Below the knee of a walking exoskeleton, an aluminium crank meets an aluminium shank tube end to end. Something inside must join them for good.

Measure from the plane where they meet. Both are bored 22 mm. The crank's bore is 36 mm deep. In the tube, a sliding rod comes up to 37 mm from the plane at the shortest leg setting. Each side has a 6 mm cross hole, 18 mm from the plane, both in one direction.

The joint bends with 133 Nm at every step and 186 Nm when the wearer rises from a chair. It must not work loose, and it is never taken apart in use. The leg is swung at each step, so mass matters. Allow for 200 a year.

All the bending crosses one plane inside a 22 mm bore, so the section there decides everything. I turn a hollow spigot, 21.96 mm outside and 17.5 mm inside. Its section modulus is 620 mm³:

- walking: 133 Nm / 620 mm³ = 215 MPa
- rising: 186 Nm / 620 mm³ = 300 MPa

Aluminium would not stand the first figure at every step. Tempered 42CrMo4 endures about 450 MPa, so I use that and blacken it.

The middle is left plain, with no shoulder or hole to start a crack. The spigot is 72 mm long, 36 mm on each side. That fills the crank's bore and stops 1 mm short of the sliding rod.

The 0.04 mm of clearance suits retaining compound. Reamed 5.98 mm cross holes, 18 mm either side of the middle, grip 6 mm pins that secure each half. Chamfers of 0.8 mm ease it into the bores.

The model, in CadQuery:

```python
"""Shank spigot. z = 0 is where crank and tube meet. It is plain there, with no shoulder or hole: walking puts 215 MPa on it and rising 300; the tempered steel endures 450."""

import cadquery as cq

SPIGOT_HALF, SPIGOT_BORE, SPIGOT_PIN = 36, 17.5, 18   # a steel spigot, half in the crank and half in the tube, pinned in each
SHANK_BORE = 22

r, end = SHANK_BORE / 2 - 0.02, SPIGOT_HALF

pin_holes = (
    cq.Workplane("XZ")
    .pushPoints([(0, -SPIGOT_PIN), (0, SPIGOT_PIN)])
    .circle(5.98 / 2)
    .extrude(SHANK_BORE / 2, both=True)
)

result = (
    cq.Workplane("XY")
    .circle(r)
    .extrude(end, both=True)
    .faces("<Z or >Z")
    .edges()
    .chamfer(0.8)
    .faces(">Z")
    .workplane()
    .hole(SPIGOT_BORE)
    .cut(pin_holes)
)
```
